A robot's tilting hand is driven on one side of an aluminium fork. On the other side it needs a support bearing, which this part holds. Distances count outward from the fork's seat face.

- Fork arm: 72 mm bore from -8 to 0, eight M4 threads on an 82 mm circle, which go right through to the wet side. The seat face lies in a pocket 92 mm wide.
- Sealed ball bearing 35 x 47 x 7, from -7 to 0, on the hand's 35 mm journal. The journal ends at 3.
- The drive side already fixes the hand along the axis, so this side must not.
- The turning hand begins at -9.5.
- A belt pulley 34 mm across starts at 5.5, and its belt runs off to one side.
- Radial load up to 1 kN.
- No coolant may pass between this part and the fork.
- 400 a year.

All the working surfaces are round and share one axis, so this is a turned flange. It is 6061, which expands with the aluminium fork, and is left bare after tumbling. The load presses on the bearing seat with only 1,000 / (47 × 7) = 3 MPa.

A 72 mm spigot, 0.04 under its bore, centres the cap over the arm's full 8 mm. A groove in it takes an O-ring of 3 mm cord. The fork's through threads lead past that ring, so the screws go in with threadlocker, which seals them. Under the groove there are still 10 mm of metal to the bearing.

The 47 mm seat is 0.3 mm deeper than the bearing's outer face, so the bearing floats and does not fight the drive side. A lip with a 43 mm hole keeps it from leaving and clears the journal.

The flange is 90 mm across, which fits the 92 mm pocket, and only 4.5 thick, which stays behind the pulley. Its eight screws sit either outside the belt or between its two runs.

CAD program (CadQuery, mm):

```python
"""Bearing cap. z counts outward from the fork's middle plane; the fork's seat face is at z = 69."""

import cadquery as cq

PLAY = 0.04
LEAD = 0.5
CLEAR = {3: 3.4, 4: 4.5, 5: 5.5, 6: 6.6, 8: 9, 10: 11}


def o_groove(r, z, inward=2.4):
    """Points of the groove for a 3 mm cord in a spigot, along rising z."""
    return [(r, z - 2.1), (r - inward, z - 2.1), (r - inward, z + 2.1), (r, z + 2.1)]


FORK_GAP = 61
FORK_WEB = 69
ARM_BORE, ARM_GROOVE, ARM_PCD, ARM_SCREWS = 72, 64.5, 82, 8
CAP_R, CAP_FLOAT = (ARM_BORE - PLAY) / 2, 0.3  # the drive side fixes the hand along the axis, so this bearing floats
CAP_OUT = [(CAP_R - LEAD, FORK_GAP), (CAP_R, FORK_GAP + LEAD), *o_groove(CAP_R, ARM_GROOVE), (CAP_R, FORK_WEB), (45, FORK_WEB), (45, 73.5)]
CAP_IN = [(21.5, 73.5), (21.5, FORK_WEB + CAP_FLOAT), (23.5, FORK_WEB + CAP_FLOAT), (23.5, FORK_GAP + LEAD), (24, FORK_GAP)]

result = (
    cq.Workplane("XZ")
    .polyline(CAP_OUT + CAP_IN)
    .close()
    .revolve(360, (0, 0, 0), (0, 1, 0))
    .faces(">Z")
    .workplane(origin=(0, 0, 73.5))
    .polarArray(ARM_PCD / 2, 0, 360, ARM_SCREWS)
    .hole(CLEAR[4])
)
```
